One a year, for the rear of a coin-operated cabinet: the low crosspiece under the service doorway.

- Zero is the foot of the door frame.
- It joins two plain stiles, 19 thick and 494 apart. Legs hold them, so they can't spread. They have no rebates.
- The cabinet's floor ends behind it with its top at 62. Tools and boxes slide out over it, so it must not stand higher.
- The door closes flat against the outer face. Its lower edge is at 32, and it needs at least 25 of overlap.
- An attendant may rest a hand on it: 100 N down at the middle.
- Dry indoor air.

With no rebates in the stiles, this rail can't lap into them as a panel rail would. I use a plain butt joint with a dowel at each end.

The piece is 19 mm planed oak, sawn to 494 x 62. The full 62 brings it level with the floor and gives the door 30 of overlap. At 100 N in the middle it bends with 100 x 494 / 4 = 12,350 N mm on a section of 12,200 mm³, about 1 MPa, so strength decides nothing.

The dowels are 8 x 30. Their holes lie in the middle of each end, 31 up and 9.5 in, and are 16 deep: 15 for the dowel and 1 for spare glue. One dowel a side places the sill, and carries 50 N at 1 MPa in shear. The square ends, glued to stiles that can't move, keep it from twisting.

The part in CadQuery (millimetres):

```python
"""Door sill. It lies on its inner face, z = 0, with its length along x; heights run along y, from the foot of the door frame at y = 0."""

import cadquery as cq

BOARD = 19  # planed oak
DOWEL_D = 8
DOWEL_L = 30
BASE_W = 750
LEG = 64
SPAN = BASE_W - 2 * LEG  # between two legs
BOTTOM_RAIL_H = 62
STILE_W = 64
DOORWAY = SPAN - 2 * STILE_W
ON_EDGE = (True, False, False)
RIGHT = cq.Vector(1, 0, 0)
SIDES = (-1, 1)


def drilled(start, way, d, depth):
    """A blind hole with the drill's point."""
    start = cq.Vector(start)
    end = start + way * depth
    bore = cq.Solid.makeCylinder(d / 2, depth, start, way)
    point = cq.Solid.makeCone(d / 2, 0, 0.3 * d, end, way)
    return cq.Workplane(obj=bore).union(cq.Workplane(obj=point))


rail = cq.Workplane("XY").box(DOORWAY, BOTTOM_RAIL_H, BOARD, centered=ON_EDGE)
for s in SIDES:
    rail = rail.cut(drilled((s * DOORWAY / 2, BOTTOM_RAIL_H / 2, BOARD / 2), RIGHT * -s, DOWEL_D, DOWEL_L / 2 + 1))

result = rail
```
